The lowest shelf of a drone's cage carries a camera that looks straight down, or other payloads up to 2.5 kg. That is 25 N in hover and 52 N at full climb.

Coordinates are from the hub axis, x forwards. The shelf hangs on the M3 studs of four posts at x = ±55.15, y = ±65.05. The camera stands on top; it is 64 mm long in x and 76 mm wide. Its 28 mm lens is on the axis and reaches 1.5 mm below the camera's base. The camera's M3 threads are at x = ±24, y = -26.

A landing frame surrounds the shelf, with its inside faces at x = ±112 and y = ±83. Build quantity is 200 a year.

A flat plate is enough here, routed from 1.5 mm phenolic laminate, and 200 a year needs no tool beyond the router.

The weak section runs lengthwise through the lens opening. If all 52 N pressed at the middle of the 130 mm span, 1,690 N mm over a section modulus of 35 mm³ would give 48 MPa, about half of what the laminate bears in bending. The sides bow out by 8 mm, which gives back some of the width that the hole takes from the crosswise section, and still stay 5 mm inside the landing frame.

The opening is 44 mm, 8 mm clear all round the lens. The lens ends flush with the underside, so the plate doesn't enter the picture, and the lens doesn't stick out below it either.

Post and camera holes are 3.4 mm. The tray narrows towards a tail at x = -78, and its corners are rounded by 5 mm.

CAD program (FreeCAD, mm):

```python
"""Payload tray."""

import math
import FreeCAD as App
import Part
from FreeCAD import Vector

M3_CLEAR = 3.4
PLATE_T = 1.5
RIM_SCREW_R, RIM_SCREW_SIDE = 85, 7
POST_X, POST_Y = ((RIM_SCREW_R + way * RIM_SCREW_SIDE) / math.sqrt(2) for way in (-1, 1))
DECK_EAR = 5
DECK_WAIST = (52, 60)
TRAY_REAR, TRAY_BOW, LENS_HOLE = -78, 8, 44
CAMERA_SCREWS = ((-24, -26), (24, -26))


def corners(x, y):
    return [(x, y), (-x, y), (-x, -y), (x, -y)]


POST_HOLES = corners(POST_X, POST_Y)

front, side = POST_X + DECK_EAR, POST_Y + DECK_EAR
plan = Part.Wire([
    Part.LineSegment(Vector(front, -side, 0), Vector(front, side, 0)).toShape(),
    Part.Arc(Vector(front, side, 0), Vector(0, side + TRAY_BOW, 0), Vector(-front, side, 0)).toShape(),
    *Part.makePolygon([
        Vector(-front, side, 0),
        Vector(TRAY_REAR, DECK_WAIST[1], 0),
        Vector(TRAY_REAR, -DECK_WAIST[1], 0),
        Vector(-front, -side, 0),
    ]).Edges,
    Part.Arc(Vector(-front, -side, 0), Vector(0, -side - TRAY_BOW, 0), Vector(front, -side, 0)).toShape(),
])
tray = Part.Face(plan).extrude(Vector(0, 0, PLATE_T))
upright = [e for e in tray.Edges if e.BoundBox.ZLength > PLATE_T / 2]
tray = tray.makeFillet(DECK_EAR, upright)

holes = [Part.makeCylinder(LENS_HOLE / 2, PLATE_T + 2, Vector(0, 0, -1))]
for x, y in (*POST_HOLES, *CAMERA_SCREWS):
    holes.append(Part.makeCylinder(M3_CLEAR / 2, PLATE_T + 2, Vector(x, y, -1)))
tray = tray.cut(holes)

result = tray
Part.show(result)
```
